Below the deck on each side, an underwater vehicle needs a smooth skin over its foam. Heights count from the hull's level axis, radii from its upright axis, x outboard and y fore or aft. The deck's outer face is at −64.5, its rim radius 205, with M4 threads at (80, ±148) that are reached from below. A frame plate ends at x 68. The foam under the deck ends at y ±141 and is stepped, from radius 190 at 15 deep to radius 119 at 51 deep. A thruster's jet, 95 wide with 150 of room fore and aft, comes down through (131, +63), leaning inward 20 degrees, and must leave freely. Crawler belts fill x 105 to 175 up to −135, and the skin must slide on sideways over them. A separate trim band lies under a step between radii 174 and 193 and is held by four screws from inside. 80 a year, in salt water, with knocks.

This is a bowl-shaped half skin about 400 long with a slanting hole in it. A mould that size is hard to justify for 80 a year, so it is printed in PA12, laid diagonally in the machine, then smoothed and painted.

The wall is about 2 mm and grows to more than 4 at the rim, where knocks land. The profile runs in from a rounded lip at radius 213 to a step for the band, then slopes down as a shallow cone. Where the jet's slot cuts the cone off, it has reached about −125. That is some 10 above the belts, so the shell slides on from the side. Its inboard side is open and stops 0.3 from the frame plate.

Two solid columns, 13 across, reach up to the deck. The M4 screws clamp them, not the thin skin, and their heads sit in 8.5 mm counterbores. The jet's slot, 150 by 95, is cut along the jet's own slant. Four 3.4 mm holes in the step take the band's screws.

The part in CadQuery (millimetres):

```python
"""Lower shell."""

import math
import cadquery as cq

CLEAR = {2: 2.4, 3: 3.4, 4: 4.5, 5: 5.5, 6: 6.6}  # ISO 273, medium
SIGNS = (1, -1)


def polar(radius, degrees):
    return radius * math.cos(math.radians(degrees)), radius * math.sin(math.radians(degrees))


BAY = 63  # half the height of the thruster bay
SPINE = 63  # half the room between the cheeks
CHEEK_T = 5
CHEEK_OUT = SPINE + CHEEK_T
DECK_T = 1.5
DECK_R = 205
DECK_FACE = BAY + DECK_T
LIFT_X, LIFT_LEAN, LIFT_DROP = 131, 20, 12  # the lift thrusters' jets lean inward, away from the belts
JET_R = 47.5
JET_HALF = 75
WALL = 2
SEAM = 0.3  # between printed pieces and what they meet
HULL_R, DIAGONAL = 214, 45
LIP_IN = DECK_R + 0.4
LOWER_LIP = ((210, -BAY), (213, -70), (208, -77))
LOWER_BAND = ((193, -85), (184, -93), (174, -98))
LOWER_CONE = ((95, -127.5), (78, -131.5), (60, -133))
LOWER_BAND_SCREWS = [polar(178.8, a) for a in (-58, -20, 20, 58)]
COLUMN_D = 12
LOWER_SCREWS = [(80, s * 148) for s in SIGNS]  # a key reaches them from below
SHELL_SCREW_Z = 96  # the heads' seats lie so far below the level axis
# the right lift pod's face in the hull
LIFT = cq.Location((LIFT_X, 0, BAY), (0, 1, 0), LIFT_LEAN) * cq.Location((0, 0, -LIFT_DROP))


def outboard():
    """All that lies outside the right cheek."""
    return (
        cq.Workplane("XY")
        .box(HULL_R, 3 * HULL_R, 2 * HULL_R, centered=(False, True, True))
        .translate((CHEEK_OUT + SEAM, 0, 0))
    )


def diagonal(part):
    """Shells and bands lie across the corner of their own frame, as they do in the printer."""
    return cq.Workplane(obj=part.val().moved(cq.Location((0, 0, 0), (0, 0, DIAGONAL))))


def lower_section(hollow):
    """The lower shell's outline in a plane through the hull's axis, or that of the room in it."""
    (ledge_r, ledge), (cone_r, cone_z) = LOWER_BAND[0], LOWER_BAND[2]
    if hollow:
        keel = [(r, z + WALL + 0.2) for r, z in LOWER_CONE]
        section = cq.Workplane("XZ").polyline([
            keel[2], (keel[2][0], 1 - BAY), (LIP_IN, 1 - BAY), (LIP_IN, LOWER_LIP[2][1] + 1.5),
            (ledge_r - 0.7, ledge + WALL), (cone_r - WALL, ledge + WALL), (cone_r - WALL, cone_z + 1.4), keel[0],
        ])
    else:
        keel = LOWER_CONE
        section = (
            cq.Workplane("XZ")
            .moveTo(*keel[2])
            .lineTo(keel[2][0], -BAY)
            .lineTo(*LOWER_LIP[0])
            .threePointArc(LOWER_LIP[1], LOWER_LIP[2])
            .lineTo(*LOWER_BAND[0])
            .lineTo(cone_r, ledge)
            .lineTo(*LOWER_BAND[2])
            .lineTo(*keel[0])
        )
    return section.threePointArc(keel[1], keel[2]).close()


columns = (
    cq.Workplane("XY", origin=(0, 0, -DECK_FACE))
    .pushPoints(LOWER_SCREWS)
    .circle(COLUMN_D / 2 + 0.5)
    .extrude(-HULL_R)
)
room = lower_section(True).revolve(360, (0, 0), (0, 1)).cut(columns)

# the jet leaves here
jet = cq.Workplane(cq.Plane(LIFT)).slot2D(2 * JET_HALF, 2 * JET_R, 90).extrude(-2 * HULL_R)

screws = cq.Workplane("XY").pushPoints(LOWER_SCREWS).circle(CLEAR[4] / 2).extrude(-HULL_R)
heads = (
    cq.Workplane("XY", origin=(0, 0, -SHELL_SCREW_Z))
    .pushPoints(LOWER_SCREWS)
    .circle(8.5 / 2)
    .extrude(-HULL_R)
)
band_screws = cq.Workplane("XY").pushPoints(LOWER_BAND_SCREWS).circle(CLEAR[3] / 2).extrude(-HULL_R)

shell = (
    lower_section(False)
    .revolve(360, (0, 0), (0, 1))
    .intersect(outboard())
    .cut(room)
    .cut(jet)
    .cut(screws)
    .cut(heads)
    .cut(band_screws)
)

result = diagonal(shell)
```
